Keep welding dust and spatter out of the ball seats of a robot's tilting torch holder. A steel stem, 14 mm thick, rises through a 19 mm hole in a flat cover plate, and dirt would fall through the gap. Taking the top of that plate as zero, the stem is free up to 22 mm, where a steel bar begins. Round it, four screw heads come no nearer than 22 mm to the stem's axis. When the torch is struck, the stem tilts within its hole by up to about 15 degrees, sinks by about 4 mm as it does so, and then springs back, and nothing may hinder its return. The place is warm and lies about 0.3 m from the arc. Each robot has one, so 1,500 are needed a year.

Something soft has to close the gap without steering the stem. I use chloroprene rubber, which stands ozone, oil and warmth better than natural rubber, compression moulded in one piece.

The boot is a small bell 20 mm high, which leaves 2 mm below the bar. Its neck is 13.3 mm in the bore on a 14 mm stem and grips over 4 mm, so it stays up without a clamp. From there it widens to a rim 28 mm outside and 22 mm inside. The rim surrounds the 19 mm hole and keeps 8 mm away from the screw heads.

Only the neck is held. The rim just rests on the plate, so it does not pull the stem off its seat afterwards. When the stem tilts and sinks, it presses the rim onto the plate, where the rubber spreads and slides. This can also push the neck up the stem by the 2 mm below the bar, and leave as wide a gap under the rim when the stem comes back. So the boot as drawn does not keep the dirt out after a knock. Its neck must become 2 mm longer, with both heights of 20 in the profile changed to 22, so that it ends at the bar and cannot climb. The squeezed rubber then pushes the stem back up, as the spring does. A boot as drawn must be pushed down onto the plate by hand after each knock. The wall is about 2 to 3 mm thick, and the sloping outside lets spatter roll off.

The model, in OpenSCAD:

```openscad
// Holder boot.

$fn = 96;

SNUG = 0.95;  // bore of a rubber sleeve to what it sits on

// corners (diameter, z) of the turned profile
HOLDER_BOOT = [
    [22, 0], [28, 0], [26, 5], [20, 11], [17, 20],
    [14 * SNUG, 20], [14 * SNUG, 16], [16, 9.5], [21, 4]
];

module turned(profile) {
    rotate_extrude()
        polygon([for (p = profile) [p[0] / 2, p[1]]]);
}

turned(HOLDER_BOOT);
```
